A transport wheel hangs on one side of a cast lug. This part carries it.

- Measure from the lug's face. A loose spacer, 8.1 mm bore and 12 mm outside, fills 0 to 4 mm. Two 608 bearings (8 mm bore) with a spacer between them fill 4 to 28 mm.
- The inner rings must be clamped and stand still while the wheel turns.
- The lug is 4.7 mm thick at the axle, with a 5.5 mm hole countersunk on its far side. Only that side and the wheel's outer end can be reached.
- The load is 500 N on a step, at the wheel's middle, 16 mm from the lug.
- Wet floors and detergent.
- Yearly need: 24,000.

A headed pin does the job, turned from 303 bar, which cuts freely and resists detergent.

The shank is 7.98 mm across, so the bearings slide on. A 12 mm head bears on the outer inner ring. The other end is tapped M5, 10 mm deep, for a countersunk screw through the lug.

The shank stops 3.5 mm from the lug, 0.5 mm inside the spacer. The screw therefore pulls head, rings and spacers tight against the lug before the pin can touch it. If the pin reached the lug first, the rings would stay loose.

A plain round head would give a screwdriver no hold, and the pin could spin in the bearings along with the screw. The head therefore has a slot across its end, 2 mm wide and 1.5 mm deep, which is half its thickness. A screwdriver in the slot, at the wheel's outer end, holds the pin while the screw is driven from the lug's far side.

At the first bearing's face the step load bends the pin with 500 N × 12 mm = 6 N m. The section there is hollow from the thread and has a modulus of about 42 mm³, so the stress is about 142 MPa. 303 yields near 240 MPa. A short taper leads the end into the bearings.

The part in CadQuery (millimetres):

```python
"""Wheel axle."""

import cadquery as cq

PITCH = {5: 0.8}
WHEEL_W = 24
SLOT_W, SLOT_DEPTH = 2, 1.5  # across the head's end: a screwdriver holds the pin there while its screw is driven

AXLE_PROFILE = [(0, 3.5), (3.6, 3.5), (3.99, 4), (3.99, 4 + WHEEL_W), (6, 4 + WHEEL_W), (6, 6 + WHEEL_W), (5, 7 + WHEEL_W), (0, 7 + WHEEL_W)]


def tapped(size, depth):
    """A tapped hole up from the origin, with the drill's point."""
    r, wide = round(size - PITCH[size], 1) / 2, size / 2
    drilled = depth + 3 * PITCH[size]
    return (
        cq.Workplane("XZ")
        .polyline([(0, -1), (wide, -1), (wide, depth), (r, depth), (r, drilled), (0, drilled + 0.6 * r)])
        .close()
        .revolve(360, (0, 0, 0), (0, 1, 0))
    )


def make_wheel_axle():
    axle = cq.Workplane("XZ").polyline(AXLE_PROFILE).close().revolve(360, (0, 0, 0), (0, 1, 0))
    axle = axle.cut(tapped(5, 10).translate((0, 0, AXLE_PROFILE[0][1])))
    slot = (
        cq.Workplane("XY", origin=(0, 0, AXLE_PROFILE[-1][1] - SLOT_DEPTH))
        .rect(14, SLOT_W)
        .extrude(SLOT_DEPTH + 1)
    )
    return axle.cut(slot)


result = make_wheel_axle()
```
